In a mirror's friction pivot, a nylon washer rubs on one side of this part and springs press on the other. The rubbing must not reach the springs, or it would unscrew the knob behind them.

- Stud: 6 mm across, with two flats 4.46 mm apart after plating. Its thread starts 1.5 mm outboard of the nylon's face; this part should lie on the plain length and slide freely along it.
- Nylon washer: 12 mm outside, 6.4 mm bore.
- Disc spring: bears with its 12.5 mm outer rim.
- All of it sits in a round recess 13.5 mm across.
- Axial force 380 N as set, 790 N at most.
- Torque from the nylon: 0.36 N m, up to 1.05 N m with the springs flat.
- Steam and splashes; out of sight.
- 4,000 a year.

The torque has to go into the stud's flats, so the hole is a 4.5 × 6.2 mm rectangle with 0.5 mm corner radii. Its 0.04 mm of play across the flats lets the washer slide, at the price of about 0.6 degrees of free turn each way.

A laser alone would not hold that fit. The blank is laser-cut with its hole undersize, then broached. Tumbling takes the burrs off, which matters because one face rubs on nylon.

Stainless steel needs no plating that could wear off or close up the hole. The thickness is 1.5 mm, so the washer fills the plain length and stays off the thread. The outside is 12.7 mm: it covers the nylon and the spring's rim, and leaves 0.4 mm all round in the recess. At least 2.7 mm of metal remains between the hole's corners and the rim.

CAD program (FreeCAD, mm):

```python
"""Keyed washer."""

import FreeCAD as App
import Part
from FreeCAD import Vector

KEYED_T = 1.5
WASHER_D, KEY_L, KEY_W, KEY_ROUND = 12.7, 6.2, 4.5, 0.5   # the keyed washer and its broached hole

key = Part.makeBox(KEY_W, KEY_L, KEYED_T, Vector(-KEY_W / 2, -KEY_L / 2, 0))
upright = [e for e in key.Edges if abs(e.tangentAt(e.FirstParameter).z) > 0.99]
key = key.makeFillet(KEY_ROUND, upright)

washer = Part.makeCylinder(WASHER_D / 2, KEYED_T).cut(key)

result = washer
Part.show(result)
```
